Where the robot's round column meets its base plate, a ring has to close the joint and hide the screws that hold the column's shell. Those screws lie just under the shell's surface, 8 mm above the plate. For service the ring is freed and slid up the column, so it must pass the shell without scratching it.

The shell is drawn tube, nominally 160 mm across, and not perfectly round. The base plate is 10 mm thick, with three countersunk M4 holes from below on a 170 mm circle, at 60, 180 and 300 degrees. The ring carries no load beyond a knock. It is wiped with alcohol every day, and hands pass near it. Fifty a year.

The ring is turned from 6061 tube, since a solid slice would mostly become chips, and anodised against the alcohol.

A bore of 161.5 mm leaves 0.75 mm all round for the drawn tube's tolerance. The outside is 180 mm, which puts the 170 mm screw circle inside a 9.25 mm wall, with 2.25 mm of metal between thread and bore, and 1.75 mm at the lower face, where the bore's edge is broken. At 15 mm high it covers the screws at 8 mm with room to spare.

Three M4 threads, 8 mm deep, enter from below, so nothing shows from above. The upper outer edge is rounded by 4 mm for hands and cloths, and both edges of the bore are broken by 0.5 mm so that they don't scrape the shell as the ring slides. The upper edge leads on the way up and the lower one on the way back down, where a sharp edge would scratch the shell.

CAD program (build123d, mm):

```python
"""Collar."""

from functools import cache
from math import cos, radians, sin
from build123d import *

UP = (0, 0, 1)
CENTRE = (0, 0)


def polar(radius, angle, about=CENTRE):
    return about[0] + radius * cos(radians(angle)), about[1] + radius * sin(radians(angle))


def circle(diameter, count, first=0, about=CENTRE):
    return [polar(diameter / 2, first + 360 * k / count, about) for k in range(count)]


PITCH = {2.5: 0.45, 3: 0.5, 4: 0.7, 5: 0.8, 6: 1, 8: 1.25}
LEAD_IN = 0.5
COLUMN_D = 160
COLLAR_BORE = COLUMN_D + 1.5
COLLAR_D, COLLAR_H, COLLAR_SCREWS = 180, 15, circle(170, 3, 60)


def outline(corners):
    """A polygon of (x, y) or (x, y, corner radius)."""
    with BuildSketch() as sketch:
        with BuildLine():
            Polyline(*(corner[:2] for corner in corners), close=True)
        make_face()
        for x, y, radius in (corner for corner in corners if corner[2:] > (0,)):
            fillet(sketch.vertices().sort_by_distance((x, y))[0], radius)
    return sketch.sketch


def turned(corners, about=CENTRE, mode=Mode.ADD):
    """Revolves an outline of (radius, z) about an upright axis."""
    revolve(Pos(*about) * (Plane.XZ * outline(corners)), Axis((*about, 0), UP), mode=mode)


def at_z(z, spots=(CENTRE,), about=CENTRE):
    return [(about[0] + x, about[1] + y, z) for x, y in spots]


ON_END = (Align.CENTER, Align.CENTER, Align.MIN)


def drilled(diameter, depth, spots, way):
    with Locations(*(Plane(spot, z_dir=way) for spot in spots)):
        Cylinder(diameter / 2, depth, align=ON_END, mode=Mode.SUBTRACT)


def tapped(size, depth, spots, way):
    """A thread at its major diameter, and the tap drill's run-on of two pitches."""
    drilled(size, depth, spots, way)
    drilled(size - PITCH[size], depth + 2 * PITCH[size], spots, way)


@cache
def make_collar():
    bore, rim = COLLAR_BORE / 2, COLLAR_D / 2
    with BuildPart() as part:
        # both edges of the bore are broken, for the ring slides up and down the shell
        turned([(bore, LEAD_IN), (bore + LEAD_IN, 0), (rim, 0), (rim, COLLAR_H, 4), (bore + LEAD_IN, COLLAR_H), (bore, COLLAR_H - LEAD_IN)])
        tapped(4, 8, at_z(0, COLLAR_SCREWS), UP)
    return part.part


result = make_collar()
```
